Where a motor's power cable enters its outlet block, one piece must seal the joint and hold the cable. X runs along the motor from the two block screws, Z outward from the motor's flat side, in mm.

- Motor side: terminal opening X −4.8 to 8.6, 15 wide, corners 2.2; keep it open.
- The joint between the motor's housing and its rear bell crosses under the block at X −7, over the full width; its own O-ring lies deeper.
- Block: base X ±11.5, 34 wide, held 0.8 off the motor by 6 mm stand-offs round the screws at Y ±12.
- Block's front wall: X −11.5 to −9.3, with a notch 10.4 wide at its top, Z 10, top corners 3.5, sides flaring 3° downward.
- Screw bosses begin at X −5.1, beyond Y ±6.9.
- Cable: 8 across, rubber jacket, axis at Z 5.2, leaving toward −X.
- Loads: 250 N pull, 1 N m twist, and push.
- IP54, 85 °C. 5,000 a year.

Two leak paths meet at this notch, under the block and round the cable, so gasket and grommet are one EPDM piece. It is pressed and vulcanised straight on to the jacket, which leaves no gap round the cable.

The flat seal is 1 mm thick, and the stand-offs stop its squeeze at 0.8 mm. It has holes for them and for the terminal opening.

A third leak path runs along the joint at X −7: water that creeps in there passes below the seal's pressed edge and would come up under the flange, where only 2.2 mm of rubber that the block does not press parts it from the terminal opening. The seal alone would therefore not keep IP54, so a 1 mm bead of neutral-curing silicone sealant closes the joint over the block's full 34 mm, laid just before the seal goes on. An acetic-curing one would corrode the contacts and the earth joint under the block. The flange can rise 0.2 mm before it meets the block's roof; at that film, its thickest, the bead's 0.79 mm² spread 3.9 mm wide, or 2 mm to each side, and stop just short of the opening. Where the rubber presses it thinner, some comes out at the opening's edge, but even the whole bead would only make a rim 0.9 mm square there, on an opening 13.4 mm long. A 2 mm bead could leave four times as much. Whoever changes the cable scrapes the old bead off and lays a new one.

The neck fills the notch and is 0.25 mm larger at the top and on both sides, so the wall squeezes it when the block goes on.

Behind the wall a flange 4 mm thick spreads to 21 mm. The wall stops it under pull, and the screw bosses, about 0.4 mm behind, stop it under push. Its width resists twist.

The bond on the jacket is 5.9 mm long, or π × 8 × 5.9 = 148 mm². A pull of 250 N puts 1.7 N/mm² on it, and 1 N m adds about as much round the cable. A pull test has to confirm the bond.

CAD program (CadQuery, mm):

```python
"""Outlet gasket. A flat seal round the terminal pocket and the cable's grommet in one."""

import math
import cadquery as cq

TERMINAL_AT = 2.2
TERMINAL_END = 15.6
TERMINAL_W = 15
TERMINAL_R = 2.2
OUTLET_SCREW_AT = 7
OUTLET_SCREW_Y = 12
OUTLET_FRONT = -11.5
OUTLET_BACK = 11.5
OUTLET_R = 1
OUTLET_W = 34
OUTLET_H = 11.2
OUTLET_WALL = 2
OUTLET_CABLE_H = 4.4
GASKET_T, GASKET_SQUEEZED, STAND_OFF_D = 1, 0.8, 6
NOTCH_W, NOTCH_R, GROMMET_SQUEEZE = 10.4, 3.5, 0.25  # the block's front wall straddles the grommet and squeezes it
GROMMET_W, GROMMET_SIDE, GROMMET_END = 21, 3, -5.3  # its flange lies between that wall and the screw bosses, and takes pull, push and twist
POWER_D = 8


def lean(depth, angle):
    return depth * math.tan(math.radians(angle))


OUTLET_SCREWS = [(0, -OUTLET_SCREW_Y), (0, OUTLET_SCREW_Y)]


def outlet_base(height):
    return (
        cq.Workplane("XY")
        .box(OUTLET_BACK - OUTLET_FRONT, OUTLET_W, height, centered=(True, True, False))
        .edges("|Z")
        .fillet(OUTLET_R)
        .translate(((OUTLET_FRONT + OUTLET_BACK) / 2, 0, 0))
    )


STOP_AT = OUTLET_FRONT + OUTLET_WALL + lean(OUTLET_H - OUTLET_WALL, 1.5)  # the back of the front wall


def notch_section(squeeze=0, base=0):
    """The notch in the block's front wall, or with a squeeze the grommet's neck that fills it; base is the level of the block's underside."""
    half, top = NOTCH_W / 2 + squeeze, base + OUTLET_H - OUTLET_WALL + squeeze
    foot = half + lean(top, 3)
    return (
        cq.Sketch()
        .polygon([(-foot, 0), (foot, 0), (half, top), (-half, top), (-foot, 0)])
        .vertices(">Y")
        .fillet(NOTCH_R)
    )


def cable_way(start, end):
    return (
        cq.Workplane("YZ", origin=(start, 0, GASKET_SQUEEZED + OUTLET_CABLE_H))
        .circle(POWER_D / 2)
        .extrude(end - start)
    )


front, top = OUTLET_FRONT + 0.3, GASKET_SQUEEZED + OUTLET_H - OUTLET_WALL - 0.2

neck = (
    cq.Workplane("YZ", origin=(front, 0, 0))
    .placeSketch(notch_section(GROMMET_SQUEEZE, GASKET_SQUEEZED))
    .extrude(STOP_AT - front)
)

flange_side = [(GROMMET_W / 2, 0), (GROMMET_W / 2, GROMMET_SIDE), (NOTCH_W / 2 - 0.4, top)]
flange = (
    cq.Workplane("YZ", origin=(STOP_AT, 0, 0))
    .polyline(flange_side + [(-y, z) for y, z in flange_side[::-1]])
    .close()
    .extrude(GROMMET_END - STOP_AT)
    .edges("|X")
    .edges("not <Z")
    .fillet(0.5)
)

terminal_pocket = (
    cq.Workplane("XY")
    .box(TERMINAL_END - TERMINAL_AT, TERMINAL_W, GASKET_T, centered=(True, True, False))
    .edges("|Z")
    .fillet(TERMINAL_R)
    .translate(((TERMINAL_AT + TERMINAL_END) / 2 - OUTLET_SCREW_AT, 0, 0))
)
stand_offs = (
    cq.Workplane("XY")
    .pushPoints(OUTLET_SCREWS)
    .circle(STAND_OFF_D / 2 + 0.1)
    .extrude(GASKET_T)
)

gasket = (
    outlet_base(GASKET_T)  # it goes on over a 1 mm bead of sealant along the joint at X = -7
    .union(neck)
    .union(flange)
    .cut(cable_way(OUTLET_FRONT, GROMMET_END))
    .cut(terminal_pocket)
    .cut(stand_offs)
)

result = gasket
```
